This piece holds one powered finger on the frame of a prosthetic hand. Datum: the knuckle's axis, along y; x points to the fingertip, z to the palm.

- It sits on the frame at x = -13. Three M2 x 6 screws, put in from the front, stand at (y, z) = (-5, 2.6), (5, 2.6) and (5, -9.4).
- The finger's fixed foot is 4 mm wide in y, spans z = -5.5 to 1.5 and reaches back to x = -12.8. An M3 x 5 grub screw from the palm side at x = -10 locks it, and the clinic must be able to undo it.
- The closed finger stops against a face at x = -5.4.
- A tendon arrives at y = 5.65, z = -3.5, and ends here in a loop that can be unhooked.
- A 3 mm way for a plug at y = -5.65, z = -2.
- A cover is screwed on from the back with an M2 screw.
- Width up to 17 mm.
- Load: 49 N toward the back, 50 mm out on the finger.
- 600 a year.

The bag's load reaches the foot as a moment of about 2.9 N m, and the foot stands only 7.4 mm deep in its slot. On the palm side the slot has 0.1 mm of room, so the moment is held between the grub screw and the front edge of the back wall, 4.6 mm apart: the screw must hold 49 x 55.4 / 4.6, some 590 N. Tightened to 0.6 N m it presses with about 0.6 / (0.2 x 0.003) = 1000 N. Under load the back wall then takes 1049 N, centred 1.8 mm behind its front edge and so spread over 5.4 mm of depth. Between the corner reliefs the wall is 3.1 mm wide, which makes 2 x 1049 / (5.4 x 3.1), some 125 MPa at the edge. I mill the block from 7075-T6, which yields near 500.

The slot is 4.1 mm wide. Its back wall is solid, and the grub screw presses the foot against it. The corners are relieved, so that a round cutter leaves a square fit.

The body is 16 x 19 x 7.6 mm, and its front face is the finger's stop. The screw heads are sunk, with 2 mm of metal under them. At the seat the load is 3.1 N m; over 15.6 mm from the back edge to the two palm-side screws, that is about 100 N each.

For the tendon I leave a 2.8 mm post standing in a recess in the side. The post is flush with the side, so the cover closes over it and the loop can't climb off.

CAD program (FreeCAD, mm):

```python
"""Knuckle block."""

import FreeCAD as App
import Part
from FreeCAD import Vector

X = Vector(1, 0, 0)
Z = Vector(0, 0, 1)
PALM_Z = 5.4
PLAY = 0.05
LEAD_IN = 0.3
WHEEL_WEB = 4
DRUM_R, TENDON_D = 3, 1  # the tendon comes off a drum on the knuckle's axis
TENDON_R = DRUM_R + TENDON_D / 2
DRUM_Y = 4.3
DRUM_W = 2.7
WAY_Y = DRUM_Y + DRUM_W / 2
LEAD_Z = -2
WAYS = [(WAY_Y, -TENDON_R), (-WAY_Y, LEAD_Z)]  # tendon on one side, motor lead on the other
POST_X, POST_D, POST_HEIGHT, POST_RECESS = -9.2, 2.8, 2.8, 6  # in the knuckle block's side; an eye hooks over it, and the fairing keeps it on
SEAT_X, BLOCK_X = -13, -PALM_Z  # the closed digit stalls on the block's face
BLOCK_GRIP = 2  # under the screw heads
BLOCK_W, BLOCK_TOP, BLOCK_BOTTOM = 16, 6, -13
FOOT_Z = -2
FOOT_W = 7
FOOT_ROOM = 0.1
GRUB_X, GRUB_D, GRUB_LENGTH = -10, 3, 5
BLOCK_SCREWS = [(-5, 2.6), (5, 2.6), (5, -9.4)]  # three M2 a knuckle
WIRE_HOLE = WAYS[1]
WIRE_HOLE_D = 3


def rod(start, way, d, length):
    return Part.makeCylinder(d / 2, length, Vector(*start), way)


def lead_in(mouth, inward, d, size=LEAD_IN):
    return Part.makeCone(d / 2 + size, d / 4, d / 4 + size, Vector(*mouth), inward)


def foot_slot():
    """A close fit on the finger's foot, with relieved corners. Grub screw and load both press the foot against the wall at its back."""
    half, back, front = WHEEL_WEB / 2 + PLAY, FOOT_Z - FOOT_W / 2, FOOT_Z + FOOT_W / 2 + FOOT_ROOM
    length = BLOCK_X - SEAT_X
    slot = Part.makeBox(length, 2 * half, front - back, Vector(SEAT_X, -half, back))
    corners = [rod((SEAT_X, y, z), X, 1.6, length) for y in (0.2 - half, half - 0.2) for z in (back + 0.75, front - 0.75)]
    return slot.multiFuse(corners).removeSplitter()


def eye_recess():
    y, r = BLOCK_W / 2, POST_RECESS / 2
    bottom, top = -TENDON_R - r, -TENDON_R + r
    a, b = Vector(BLOCK_X, y, bottom), Vector(POST_X, y, bottom)
    c, d = Vector(POST_X, y, top), Vector(BLOCK_X, y, top)
    wire = Part.Wire([
        Part.LineSegment(a, b).toShape(),
        Part.Arc(b, Vector(POST_X - r, y, -TENDON_R), c).toShape(),
        Part.LineSegment(c, d).toShape(),
        Part.LineSegment(d, a).toShape(),
    ])
    recess = Part.Face(wire).extrude(Vector(0, -POST_HEIGHT, 0))
    return recess.cut(rod((POST_X, y, -TENDON_R), Vector(0, -1, 0), POST_D, POST_HEIGHT))


part = Part.makeBox(BLOCK_X - SEAT_X, BLOCK_W, BLOCK_TOP - BLOCK_BOTTOM, Vector(SEAT_X, -BLOCK_W / 2, BLOCK_BOTTOM))
part = part.makeFillet(2.5, [e for e in part.Edges if e.BoundBox.XLength > 1])
part = part.makeChamfer(LEAD_IN, [e for e in part.Edges if e.CenterOfMass.x > BLOCK_X - 0.01])
part = part.cut(rod((SEAT_X, *WIRE_HOLE), X, WIRE_HOLE_D, BLOCK_X - SEAT_X))
part = part.cut(foot_slot())
part = part.cut(eye_recess())
part = part.cut(lead_in((BLOCK_X, *WIRE_HOLE), -X, WIRE_HOLE_D))
for y, z in BLOCK_SCREWS:
    part = part.cut(rod((SEAT_X, y, z), X, 2.2, BLOCK_GRIP))
    part = part.cut(rod((SEAT_X + BLOCK_GRIP, y, z), X, 4.1, BLOCK_X - SEAT_X))
part = part.cut(rod((GRUB_X, 0, BLOCK_TOP), -Z, GRUB_D, GRUB_LENGTH))
part = part.cut(rod((GRUB_X, 0, BLOCK_BOTTOM), Z, 2, 4.8))  # M2 for the fairing

result = part.removeSplitter()
Part.show(result)
```
